Job: carry a motor's rotor core and hand its torque to a coupling, at up to 6,000 rpm. Distances run from the mounting face, rearward positive.

- Coupling hub: bore 55, from -82 to 0, 16 x 10 x 63 key; the end itself is 55 m6, reaches -110 and has an M20 centre thread.
- Lip seal for a 62 mm track, 5 to 13.
- Front bearing: bore 65, 21 to 44, held both ways.
- Rotor core: bore 75, 108 to 458, shrunk on from the rear.
- Rear bearing: bore 50, 548 to 575, held both ways.
- Encoder wheel: seat at 596, bore 20, 8 thick, three M5 screws at radius 17.

Peak torque is 360 N m, with 3 kN radially at -55. The hub is pressed on with the shaft standing on its rear end. We build 400 a year.

Every part slides on from one end or the other, so the diameters step up to an 83 mm collar at 96 to 108 mm, against which the core sits. C45 bar is turned from both ends, and the seats are ground between centres so that they run true to each other. At the front the M20 thread's 60° mouth is the centre. With a plain end at the rear the shaft couldn't be held this way, so the pilot there has a 60° centre hole, 5 mm with a 10.6 mm mouth.

The core seat is 75.07 mm for the shrink fit. If it ran right up to the collar, the grinding wheel would leave a radius there, and the core's square-edged bore would ride up on it. So the seat has a relief groove from 108 to 110 mm, 0.3 mm deep, and the core sits flat on the collar. The other 348 mm of the core's length grip the shaft. Each bearing rests on a shoulder and is held by a circlip in a groove. The seal's track is hardened against the lip.

The 55 mm end governs. At the keyed section, peak torque and the radial load together give about 22 MPa, far below the steel's yield. The keyseat is 6 mm deep and stays within the hub's length.

At the rear a 48 mm face with a 20 mm pilot centres the encoder wheel. The same face takes the pressing force of the hub.

The model, in FreeCAD:

```python
"""Shaft."""

import math
import FreeCAD as App
import Part
from FreeCAD import Vector

LEAD_IN = 0.5
PITCH = {3: 0.5, 4: 0.7, 5: 0.8, 6: 1.0, 8: 1.25, 10: 1.5, 12: 1.5, 16: 1.5, 20: 2.5, 40: 1.5}
TAP_DRILL = {3: 2.5, 4: 3.3, 5: 4.2, 6: 5.0, 8: 6.8, 10: 8.5, 12: 10.5, 16: 14.5, 20: 17.5, 40: 38.5}
ROTOR_BORE = 75
ROTOR_SHRINK = 0.07
STACK_AT, STACK_L = 108, 350
CAP_AT = 2
CAP_T = 11
FRONT_BEARING, FRONT_BEARING_AT = (65, 120, 23, 16), 21
REAR_BEARING, REAR_BEARING_AT = (50, 110, 27, 19), 548
BEARING_TIGHT = 0.01  # k5
FRONT_CLIP, REAR_CLIP = (62, 73, 2.5), (47, 57, 2)  # DIN 471: groove, outside, thickness
CLIP_PLAY = 0.15
SEAL = (62, 80, 8)  # DIN 3760
SHAFT_END_D, SHAFT_END_L, SHAFT_END_TIGHT = 55, 110, 0.02
CENTRE_THREAD, CENTRE_THREAD_L, CENTRE_CONE_D = 20, 42, 28
KEY_W = 16
KEY_H = 10
KEY_L = 63
KEY_AT = -43
KEY_SEAT = 6
FRONT_SHOULDER_D, COLLAR_D, COLLAR_L, SHANK_D, REAR_SHOULDER_D, REAR_SHOULDER_L = 74, 83, 12, 72, 63, 18
TAIL_D, TAIL_AT, PILOT_D, PILOT_L = 48, 582, 20, 7
REAR_CENTRE_D, REAR_CENTRE_L, REAR_CENTRE_CONE_D = 5, 10, 10.6  # for grinding between centres
RELIEF_W, RELIEF_DEPTH = 2, 0.3  # the grinding wheel's edge runs out here, clear of the core's bore
WHEEL_AT = 596
WHEEL_SCREW_R = 17


def polar(radius, angle):
    return radius * math.cos(math.radians(angle)), radius * math.sin(math.radians(angle))


def bolt_circle(radius, count, start=0):
    return [polar(radius, start + k * 360 / count) for k in range(count)]


WHEEL_HOLES = bolt_circle(WHEEL_SCREW_R, 3)
WHEEL_TAP = 14


def drill_depth(size, thread_depth):
    return thread_depth + 2.5 * PITCH[size]


def tap(body, points, z, size, depth, out=1):
    """Blind threads in a face at height z; out is the way that face looks along z."""
    for x, y in points:
        place, inward = Vector(x, y, z), Vector(0, 0, -out)
        body = body.cut(Part.makeCylinder(size / 2, depth, place, inward))
        body = body.cut(Part.makeCylinder(TAP_DRILL[size] / 2, drill_depth(size, depth), place, inward))
    return body


def turned(points):
    """A closed outline of (radius, z), revolved about the z axis."""
    corners = [Vector(x, 0, z) for x, z in points]
    face = Part.Face(Part.makePolygon(corners + corners[:1]))
    return face.revolve(Vector(0, 0, 0), Vector(0, 0, 1), 360)


def band(bore, outside, z0, z1):
    return turned([(bore / 2, z0), (outside / 2, z0), (outside / 2, z1), (bore / 2, z1)])


def shaft_side(steps, way):
    """The outline from one end up to the collar: (diameter, z at which it starts), each step with a lead-in."""
    points = []
    for diameter, z in steps:
        if points:
            points.append((points[-1][0], z))
        lead = 1 if not points or diameter / 2 - points[-1][0] > 2 else LEAD_IN
        points += [(diameter / 2 - lead, z), (diameter / 2, z + way * lead)]
    return points


SHAFT_FRONT = shaft_side([(SHAFT_END_D + SHAFT_END_TIGHT, -SHAFT_END_L), (SEAL[0], 0),
                          (FRONT_BEARING[0] + BEARING_TIGHT, CAP_AT + CAP_T + LEAD_IN),
                          (FRONT_SHOULDER_D, FRONT_BEARING_AT + FRONT_BEARING[2]), (COLLAR_D, STACK_AT - COLLAR_L)], 1)
SHAFT_REAR = shaft_side([(PILOT_D - 0.02, WHEEL_AT + PILOT_L), (TAIL_D, WHEEL_AT), (REAR_BEARING[0] + BEARING_TIGHT, TAIL_AT),
                         (REAR_SHOULDER_D, REAR_BEARING_AT), (SHANK_D, REAR_BEARING_AT - REAR_SHOULDER_L),
                         (ROTOR_BORE + ROTOR_SHRINK, STACK_AT + STACK_L + 4), (COLLAR_D, STACK_AT)], -1)
CLIP_GROOVES = [(FRONT_CLIP[0], FRONT_BEARING_AT - FRONT_CLIP[2] - CLIP_PLAY, FRONT_BEARING_AT),
                (REAR_CLIP[0], REAR_BEARING_AT + REAR_BEARING[2], REAR_BEARING_AT + REAR_BEARING[2] + REAR_CLIP[2] + CLIP_PLAY)]
CORE_RELIEF = (ROTOR_BORE + ROTOR_SHRINK - 2 * RELIEF_DEPTH, STACK_AT, STACK_AT + RELIEF_W)

part = turned([(0, -SHAFT_END_L), *SHAFT_FRONT, *SHAFT_REAR[::-1], (0, WHEEL_AT + PILOT_L)])
for diameter, z0, z1 in (*CLIP_GROOVES, CORE_RELIEF):
    part = part.cut(band(diameter, COLLAR_D, z0, z1))

# keyway
seat = SHAFT_END_D / 2 - KEY_SEAT
r = KEY_W / 2
low, high = KEY_AT - KEY_L / 2 + r, KEY_AT + KEY_L / 2 - r
slot = Part.Wire([
    Part.LineSegment(Vector(seat, -r, low), Vector(seat, -r, high)).toShape(),
    Part.Arc(Vector(seat, -r, high), Vector(seat, 0, high + r), Vector(seat, r, high)).toShape(),
    Part.LineSegment(Vector(seat, r, high), Vector(seat, r, low)).toShape(),
    Part.Arc(Vector(seat, r, low), Vector(seat, 0, low - r), Vector(seat, -r, low)).toShape(),
])
part = part.cut(Part.Face(slot).extrude(Vector(KEY_H, 0, 0)))

# threaded centre in the shaft end
part = tap(part, [(0, 0)], -SHAFT_END_L, CENTRE_THREAD, CENTRE_THREAD_L, -1)
part = part.cut(Part.makeCone(CENTRE_CONE_D / 2, 0, CENTRE_CONE_D / 2 / math.tan(math.radians(30)),
                              Vector(0, 0, -SHAFT_END_L)))

# rear centre
rear_end, down = Vector(0, 0, WHEEL_AT + PILOT_L), Vector(0, 0, -1)
part = part.cut(Part.makeCylinder(REAR_CENTRE_D / 2, REAR_CENTRE_L, rear_end, down))
part = part.cut(Part.makeCone(REAR_CENTRE_CONE_D / 2, 0, REAR_CENTRE_CONE_D / 2 / math.tan(math.radians(30)),
                              rear_end, down))

part = tap(part, WHEEL_HOLES, WHEEL_AT, 5, WHEEL_TAP)

result = part.removeSplitter()
Part.show(result)
```
